- Carries the end turns of eight coils over the front face of a motor's stator. Datum: that face, heights away from it.
- Stator: bore Ø35, eight poles 6.5 mm wide at 45°, slot floors 24.3 mm from the axis. Film liners 0.25 mm thick stand 0.55 mm out of the slots.
- Coils: 48 turns of 0.5 mm wire, wound under tension, building up 3.27 mm in a band 4.36 mm deep along each pole.
- Three wires cross from coil to coil at this end. They must stay clear of the coils and of the metal cap.
- Cap: bearing boss up to Ø36.6 inside; octagonal wall 52.8 mm across flats, narrowing 2° a side; film at 6.75 mm height.
- The frame must find its own place before winding, and the coils then hold it.
- Up to 120 °C; 20,000 a year.

Wire tension and heat point to glass-filled nylon, PA6-GF30 in a V0 grade, injection moulded with 0.5° of draft on its outer wall and flanges.

Over each pole a saddle lifts the wire 1.5 mm off the iron and turns it round R0.75 edges. The coil therefore ends 4.77 mm up, and the flange and outer wall on either side of it rise to 5.1 mm to keep the turns in. The saddle's foot is narrow enough to stand on the iron between two liners, and the rest of the frame, but for its posts, starts at 0.7 mm, above their cuffs.

Eight Ø1.6 posts go 3 mm down into the slots' corners and locate the frame. Upward they reach 6.5 mm, 0.25 mm short of the film. The crossing wires hook round them and lie on a shelf on top of the wall, inside a rim that stands between them and the cap. The Ø37.2 bore clears the bearing boss.

CAD program (build123d, mm):

```python
"""Front insulator."""

from math import cos, radians
from build123d import *

LEAD_IN = 0.3
STACK = 43.5
POLES = 8
POLE_ANGLE = 360 / POLES
POLE_WIDTH = 6.5
STATOR_BORE = 35
SHOE_ROOT = 19.4  # from the axis, along the pole
SHOE_TIP = 19.3  # from the axis, along the slot
SLOT_FLOOR = 24.3  # from the axis, along the pole
SLOT_MOUTH = 2  # bare iron, for a winding needle of 1.6
LINER = 0.25
LINER_SHORT = 0.2  # of the slot's mouth, out of the needle's way
MOULD_DRAFT = 0.5
INSULATOR_PLAY = 0.04
FOOT_HEIGHT = 0.7  # room for the liners' cuffs
SADDLE, SADDLE_R = 1.5, 0.75
WALL_HEIGHT = 5.1
WALL_FLATS, WALL_R = 51.5, 1.5
RIM_FLATS = 49.6  # inside the rim, which stands between the crossovers and the cap
INSULATOR_BORE = 37.2
POST_D = 1.6
POST_CIRCLE = 2 * (SLOT_FLOOR - LINER - INSULATOR_PLAY - POST_D / 2) / cos(radians(POLE_ANGLE / 2))
POST_HEIGHT = 6.5
POST_BELOW = 3  # each post goes on into the corner of its slot, and locates the frame
COIL_RADIUS = (SHOE_ROOT + SLOT_FLOOR) / 2
COIL_EYE = (STACK + 2 * SADDLE, POLE_WIDTH + 2 * LINER)


def turned(point, degrees):
    """The point turned about the axis."""
    place = Vector(*point).rotate(Axis.Z, degrees)
    return place.X, place.Y


def octagon(flats, corner_r=0):
    with BuildSketch() as outline:
        RegularPolygon(flats / 2, POLES, major_radius=False, rotation=POLE_ANGLE / 2)
        if corner_r:
            fillet(outline.vertices(), corner_r)
    return outline.sketch


def flange_outline():
    """A coil's inner flange, on the pole along +X: it covers the shoe and the liners' ends."""
    tip = turned((SHOE_TIP + LINER, -SLOT_MOUTH / 2 - LINER_SHORT), POLE_ANGLE / 2)
    in_bore = turned((STATOR_BORE / 2, -SLOT_MOUTH / 2 - LINER_SHORT), POLE_ANGLE / 2)
    side = [(SHOE_ROOT + LINER, COIL_EYE[1] / 2), tip, in_bore]
    with BuildSketch() as outline:
        Polygon(*side, *[(x, -y) for x, y in reversed(side)], align=None)
        Circle(INSULATOR_BORE / 2, mode=Mode.SUBTRACT)
    return outline.sketch


frame, rise = Plane.XY.offset(FOOT_HEIGHT), WALL_HEIGHT - FOOT_HEIGHT
span = SLOT_FLOOR - SHOE_ROOT + 2 * LINER
with BuildPart() as pole_end:
    with BuildSketch(frame):
        add(flange_outline())
    extrude(amount=rise, taper=MOULD_DRAFT)
    with BuildSketch(Plane.YZ.offset(COIL_RADIUS)) as saddle:
        with Locations((0, FOOT_HEIGHT)):
            Rectangle(COIL_EYE[1], SADDLE - FOOT_HEIGHT, align=(Align.CENTER, Align.MIN))
        fillet(saddle.vertices().group_by(Axis.Y)[-1], SADDLE_R)
        # The foot stands on the iron, between two liners
        Rectangle(POLE_WIDTH - 2 * INSULATOR_PLAY, FOOT_HEIGHT, align=(Align.CENTER, Align.MIN))
    extrude(amount=span / 2, both=True)
with BuildPart() as insulator:
    with BuildSketch(frame):
        add(octagon(WALL_FLATS, WALL_R))
    extrude(amount=POST_HEIGHT - FOOT_HEIGHT, taper=MOULD_DRAFT)
    # The shelf inside the rim, on which the crossovers lie; below it the wall is flush with the liners
    with BuildSketch(Plane.XY.offset(WALL_HEIGHT)):
        add(octagon(RIM_FLATS, WALL_R / 2))
    extrude(amount=POST_HEIGHT - WALL_HEIGHT, mode=Mode.SUBTRACT)
    with BuildSketch(frame):
        add(octagon(2 * (SLOT_FLOOR - LINER)))
    extrude(amount=rise, taper=-MOULD_DRAFT, mode=Mode.SUBTRACT)
    with PolarLocations(0, POLES):
        add(pole_end.part)
    # Posts, each tied to the wall by a rib
    with BuildSketch(frame):
        with PolarLocations(POST_CIRCLE / 2, POLES, POLE_ANGLE / 2):
            Rectangle(POST_D, POST_D, align=(Align.MIN, Align.CENTER))
    extrude(amount=rise)
    with BuildSketch(Plane.XY.offset(-POST_BELOW)):
        with PolarLocations(POST_CIRCLE / 2, POLES, POLE_ANGLE / 2):
            Circle(POST_D / 2)
    extrude(amount=POST_BELOW + POST_HEIGHT)
    chamfer(insulator.edges().group_by(Axis.Z)[0], LEAD_IN)

result = insulator.part
```
